At one end of a rotary table a welded housing protects a moving coil of cables from chips and coolant; this part forms its rear and bottom. It wraps an end plate and a lid frame, both 182 × 239 mm, which stand 82 mm apart over their outer faces. A matching 2 mm sheet forms the front and top, with its outer faces 186 mm from the rear and 243 mm from the underside. A conduit gland M32 enters from the rear, centred 56 mm above the underside and 25 mm from the edge next to the table. Its locknut measures 42 mm across corners, and the end plate there is 2 mm thick. The walls carry the conduit's pull, the frame with its lid, and the table's supply lines, which are tied to the lid for transport. Build rate is 200 a year.

One fold makes two walls and leaves no seam at the lower rear corner, where coolant collects. The blank is laser-cut from 2 mm stainless 304, which can be welded to its neighbours and passivated afterwards.

The rear wall is 243 mm high and covers the edge of the top sheet. The bottom is 184 mm long and stops against the inside of the front sheet. At both seams an edge therefore meets a face, which places the sheets for welding. The bend has a 2 mm inside radius.

The gland's hole is 32.3 mm. At 25 mm from the edge, the locknut's corners stay 2 mm clear of the end plate inside. The hole is cut in the flat blank, far enough from the bend to stay round.

The model, in build123d:

```python
"""Cable housing rear: x toward the front, y up, z away from the table.

The origin lies midway between front and rear and between top and underside, at the edge next to the table.
LOOP_TOP, LOOP_BOTTOM and the height in LOOP_CONDUIT count from the table's tilt axis, 156 above the underside.
"""

from build123d import *

SHEET = 2
BEND_R = 2
CLEAR = {3: 3.4, 4: 4.5, 5: 5.5, 6: 6.6, 8: 9, 10: 11, 12: 13, 20: 20.3, 32: 32.3}  # screws and glands
LOOP_L = 82
LOOP_W = 186
LOOP_TOP = 87
LOOP_BOTTOM = -156
LOOP_H, LOOP_MID = LOOP_TOP - LOOP_BOTTOM, (LOOP_TOP + LOOP_BOTTOM) / 2
LOOP_CONDUIT = (25, -100)
DOWN = (Align.CENTER, Align.CENTER, Align.MAX)


def facing(at, normal, x_dir=None):
    """A place whose z points along normal."""
    return Plane(origin=at, z_dir=normal, x_dir=x_dir).location


def drill(places, d, depth):
    """Holes that go in against each place's z."""
    with Locations(*places):
        Cylinder(d / 2, depth, align=DOWN, mode=Mode.SUBTRACT)


def outline(points, plane=Plane.XY, radius=0):
    """A polygon; a third number rounds that corner, and radius all of them."""
    spots = [tuple(p)[:2] for p in points]
    with BuildSketch(plane, mode=Mode.PRIVATE) as sketch:
        turning = sum(a[0] * b[1] - a[1] * b[0] for a, b in zip(spots, [*spots[1:], spots[0]]))
        Polygon(*(spots if turning > 0 else spots[::-1]), align=None)
        if radius:
            fillet(sketch.vertices(), radius)
        for u, v, corner in (p for p in points if len(p) > 2):
            fillet(sketch.vertices().sort_by_distance((u, v))[0], corner)
    return sketch.sketch


def bent(outside, inside, plane):
    """Section of a bent sheet between two square polylines."""
    with BuildSketch(plane, mode=Mode.PRIVATE) as sketch:
        add(outline(outside + inside[::-1]))
        for k in range(1, len(outside) - 1):
            hollow = sum(((Vector(outside[n]) - Vector(outside[k])).normalized() for n in (k - 1, k + 1)), Vector())
            pair = sorted((Vector(outside[k]), Vector(inside[k])), key=hollow.dot)
            for corner, radius in zip(pair, (BEND_R + SHEET, BEND_R)):
                fillet(sketch.vertices().sort_by_distance(corner)[0], radius)
    return sketch.sketch


LOOP_GLAND = facing((-LOOP_W / 2, LOOP_CONDUIT[1] - LOOP_MID, LOOP_CONDUIT[0]), (-1, 0, 0), (0, 0, 1))


def loop_wall(s):
    """Front and top for s = 1, back and bottom for s = -1."""
    def angle(t):
        return [(s * (LOOP_W / 2 - t), -s * LOOP_H / 2), (s * (LOOP_W / 2 - t), s * (LOOP_H / 2 - t)), (s * (SHEET - LOOP_W / 2), s * (LOOP_H / 2 - t))]

    extrude(bent(angle(0), angle(SHEET), Plane.XY), LOOP_L, dir=(0, 0, 1))


with BuildPart() as wall:
    loop_wall(-1)
    drill([LOOP_GLAND], CLEAR[32], SHEET)

result = wall.part
```
